In a hydraulic load-holding valve, oil pressure drives this part along a bore so that it pushes open one of two shut poppets. Distances are from the middle of the bore, the same both ways.

- Bore 14 H6 (14.000 to 14.011), from -6.5 to 6.5, with an oil gallery beyond each end.
- A fixed seat ring, bore 8.3, from 12 to 20.3. It must never be struck.
- The poppet's flat nose, 6.7 across, stands at 19.5 when shut and stops at 22. With the part centred, both poppets must be free to shut.
- 315 bar on one end, the other vented: 4.85 kN onto the poppet.
- At least 30 mm2 stays open for oil inside the seat ring.
- Little leakage along the bore, no sticking, no selective fitting.
- One million strokes; 20,000 parts a year.

The part has to seal in a 14 mm bore and push through an 8.3 mm ring, so it is a land with a thin rod at each end. It is turned from 16MnCr5, case hardened for the repeated blows, and ground.

The land is 13.99 h5, which gives 0.010 to 0.029 mm of play in any bore. It is 12 mm long, and at full travel its end is still 3 mm from the seat ring. Three grooves, 1 mm wide and 0.5 deep, even out the pressure round it, so that it isn't forced against one side.

Rods of 5 mm leave 34 mm2 in the ring; 6 mm would leave 26. The pilot force puts 4850/19.6 = 247 N/mm2 in a rod and about 320 on its chamfered tip. Each rod meets the land in a 1 mm fillet. The rods end at 19, which leaves 0.5 mm to each shut poppet.

CAD program (CadQuery, mm):

```python
"""Pilot piston."""

import cadquery as cq

BORE_D = 14
SHOULDER_X = 18.5
EDGE = 0.3
SEAT_D = 8.3
SEAT_LAND = 0.2
ROD_GAP = 0.5
COLLAR_L = 2
POPPET_NOSE_D = 6.7
PISTON_D, PISTON_L, ROD_D, ROD_R = BORE_D - 0.01, 12, 5, 1  # a rod bears the whole pilot force at 250 MPa
BALANCE_W, BALANCE_DEPTH, BALANCE_PITCH, BALANCE_GROOVES = 1, 0.5, 3, 3
SEAT_X = SHOULDER_X + COLLAR_L - SEAT_LAND
POPPET_X = SEAT_X - (SEAT_D - POPPET_NOSE_D) / 2
ROD_END = POPPET_X - ROD_GAP

land = PISTON_L / 2
rod = cq.Workplane("XY").circle(ROD_D / 2).extrude(ROD_END, both=True)
piston = (
    cq.Workplane("XY")
    .circle(PISTON_D / 2)
    .extrude(land, both=True)
    .edges("%CIRCLE")
    .chamfer(EDGE)
    .union(rod)
)
piston = (
    piston.edges(cq.selectors.RadiusNthSelector(0))
    .edges(cq.selectors.BoxSelector((-ROD_D, -ROD_D, -land - EDGE), (ROD_D, ROD_D, land + EDGE)))
    .fillet(ROD_R)
)
piston = piston.faces("<Z or >Z").edges().chamfer(EDGE)

# grooves that even out the pressure round the land
grooves = (
    cq.Workplane("XZ")
    .center(PISTON_D / 2, 0)
    .rarray(1, BALANCE_PITCH, 1, BALANCE_GROOVES)
    .rect(2 * BALANCE_DEPTH, BALANCE_W)
    .revolve(360, (-PISTON_D / 2, 0, 0), (-PISTON_D / 2, 1, 0))
)

result = piston.cut(grooves)
```
